Operators turn this handle a quarter turn, from upright (ON) to the left (OFF), to work a 2000 A switch. The mechanism asks 46 Nm; the hand may give 350 N at most. Datum: shaft axis and cover face.

A steel hub plate, 41.4 mm across with a 14 mm wide lobe reaching 25 mm down, lies 1 to 6 mm off the cover and takes the torque. Its rim has six slots 4.9 mm wide, reaching in to 17.8 mm radius, at 0° and ±30° about the horizontal on both sides. The shaft, a 12 mm square, ends 46 mm off the cover with an M5 thread for a screw with a 9.5 mm head.

Below the axis the handle houses the padlock parts. An 8 mm bolt with a 12 mm head, centred 18 mm down, slides front to back. A 3 mm hasp turns on a 4 mm cross pin, 50 mm down and 52.5 mm off the cover, and swings out through the front between 59 and 106 mm down.

Stay within 129 mm of the cover and 210 mm of the axis. Bare hands, indoors, 40 °C; 2,000 a year.

With 350 N allowed, 46 Nm needs a lever of at least 132 mm. The arms reach 165 mm, so a hand at 154 mm pulls 46,000 / 154 = 299 N.

The handle is injection moulded in PA6-GF30, which is stiff and keeps the hand off metal. Arms and hub are hollow from behind with 3.5 mm walls, so they cool evenly and leave the mould without slides. The grips widen to about 30 mm, and their backs stand 49 mm off the cover to leave room for fingers.

Six dogs inside the 49 mm hub engage the steel plate. At about 19.4 mm radius each carries 46,000 / (6 x 19.4) = 395 N. The square socket only steadies the handle on the shaft. A 3 mm wall at its end takes the screw, whose head sits in a recess.

Two 2.4 mm ribs cross the hub and stay 0.3 mm clear of the plate. The lower arm has a 3.6 mm slot for the hasp and a fingernail recess. The hasp's pin hole runs across the mould's draw, so it is drilled afterwards.

CAD program (build123d, mm):

```python
"""Handle."""

from math import radians, tan
from build123d import *

DRAFT = 0.5
LEAN = tan(radians(DRAFT))
GAP, PLAY = 0.3, 0.4  # clearance between faces, and in holes and guides
CORNER = 1.5
LINK_T = 5
HANDLE_SQUARE = 12
KINK, NECK, KNOB, REACH, HUB_PLATE = 60, 130, 143, 165, 1
ARM_SIDE = ((0, 19.5), (NECK, 10.7), (KNOB, 15.8), (REACH, 15.8))
ARM_FRONT = ((0, 52), (KINK, 66), (NECK, 64), (KNOB, 71), (REACH, 70))
ARM_BACK = ((22, HUB_PLATE), (36, 24), (KINK, 42), (NECK, 52), (KNOB, 49), (REACH + 40, 49))
DIP, CREST = ARM_FRONT[0][1], ARM_FRONT[1][1]
HUB_D, HUB_H, HANDLE_WALL, HANDLE_DRAFT = 49, 30, 3.5, 1
BOSS, SOCKET_TOP, SCREW_SEAT = 20, 46, 49
HUB_RIB_Y, HUB_RIB_T = 21, 2.4
DOG_R, DOG_L, DOG_W, DOG_ANGLE = HUB_D / 2 - HANDLE_WALL, 6, 4.5, 30
HASP_SLOT = 3.6
HASP_STOP = -59
HASP_END = -106
HASP_PIN = 4
HASP_PIVOT = (-50, 52.5)
CUT = Mode.SUBTRACT


def drafted(outline, z0, z1, draft=DRAFT):
    """The outline at z0, drawn to z1 and narrowing by the draft."""
    with BuildPart() as solid:
        extrude(outline, abs(z1 - z0), taper=draft)
        if z1 < z0:
            mirror(about=Plane.XY, mode=Mode.REPLACE)
    return solid.part.moved(Pos(0, 0, z0))


def prism(w, h, z0, z1, r=CORNER, draft=DRAFT):
    with BuildSketch() as outline:
        RectangleRounded(w, h, r)
    return drafted(outline.sketch, z0, z1, draft)


def peg(d, z0, z1, draft=DRAFT):
    with BuildSketch() as outline:
        Circle(d / 2)
    return drafted(outline.sketch, z0, z1, draft)


def mirrored(points):
    return [(-y, z) for y, z in points[::-1] if y] + list(points)


def handle_plan(inset=0):
    side = mirrored(ARM_SIDE)
    with BuildSketch() as plan:
        Polygon(*[(x, y) for y, x in side], *[(-x, y) for y, x in side[::-1]], align=None)
        fillet([v for v in plan.vertices() if v.Y], 7)
        if inset:
            offset(amount=-inset, kind=Kind.INTERSECTION)
    return plan.sketch


def handle_body(inset=0):
    """The arms between their plan and their front; with an inset, the hollow behind them."""
    with BuildPart() as body:
        with BuildSketch(Plane.YZ) as profile:
            Polygon((-REACH, -10), (REACH, -10), *mirrored(ARM_FRONT)[::-1], align=None)
            fillet([v for v in profile.vertices() if 0 < abs(v.X) < REACH], 5)
            if inset:
                offset(amount=-inset, kind=Kind.INTERSECTION)
        extrude(amount=HUB_D, both=True)
        add(drafted(handle_plan(inset), 0, CREST + 6, HANDLE_DRAFT), mode=Mode.INTERSECT)
    return body.part


def behind_handle():
    edge = mirrored(ARM_BACK)
    with BuildPart() as room:
        with BuildSketch(Plane.YZ):
            Polygon((edge[0][0], -HUB_D), (edge[-1][0], -HUB_D), *edge[::-1], align=None)
        extrude(amount=2 * HUB_D, both=True)
    return room.part


DOGS = [Rot(0, 0, side + angle) * Pos(DOG_R, 0) for side in (0, 180) for angle in (-DOG_ANGLE, 0, DOG_ANGLE)]


def handle_hollow():
    """One rib crosses the hub's middle and one closes it towards the arm without the hasp; the hub's six dogs drive the hub plate."""
    with BuildPart() as hollow:
        add(handle_body(HANDLE_WALL))
        add(peg(HUB_D - 2 * HANDLE_WALL, 0, HUB_H - HANDLE_WALL, HANDLE_DRAFT))
        with Locations((0, 0), (0, HUB_RIB_Y)):
            add(prism(HUB_D, HUB_RIB_T, HUB_PLATE + LINK_T + GAP, CREST, 0.5, -DRAFT), mode=CUT)
        with Locations(*DOGS):
            add(prism(DOG_L, DOG_W, 0, CREST, 0.5, -DRAFT), mode=CUT)
    return hollow.part


def handle_moulding():
    socket = HANDLE_SQUARE + PLAY + 2 * LEAN * SOCKET_TOP
    with BuildPart() as handle:
        add(handle_body())
        fillet([e for e in handle.edges() if e.center().Z > DIP - 1 and (abs(e.center().X) > 1 or abs(e.center().Y) > REACH - 2)], 2.5)
        add(peg(HUB_D, 0, HUB_H, HANDLE_DRAFT))
        add(handle_hollow(), mode=CUT)
        fillet([e for e in handle.edges(Select.LAST) if e.center().Z > HUB_H / 2 and all(abs(v.Y - HUB_RIB_Y) < HUB_RIB_T for v in e.vertices())], CORNER)
        add(prism(BOSS, BOSS, DIP - 0.5, HUB_PLATE + LINK_T + GAP, 6))
        add(prism(socket, socket, 0, SOCKET_TOP, 1), mode=CUT)
        add(peg(10.6, CREST, SCREW_SEAT), mode=CUT)
        add(peg(5.6, SCREW_SEAT, SOCKET_TOP), mode=CUT)
        with Locations((0, (HASP_END - 1 + HASP_STOP) / 2)):
            add(prism(HASP_SLOT, HASP_STOP - HASP_END + 1, CREST + 1, CREST - 8, 0.5), mode=CUT)
        with Locations((0, HASP_END - 4)):
            add(prism(13, 11, CREST, CREST - HANDLE_WALL, 1.5, 5), mode=CUT)  # for a fingernail
        with Locations((0, 88)):
            add(prism(HASP_SLOT, 40, CREST, CREST - 2.5, 0.5), mode=CUT)
        add(behind_handle(), mode=CUT)
    return handle.part


with BuildPart() as handle:
    add(handle_moulding())
    with Locations((0, *HASP_PIVOT)):
        Cylinder(HASP_PIN / 2, HUB_D, rotation=(0, 90, 0), mode=CUT)  # for the hasp's pin

result = handle.part
```
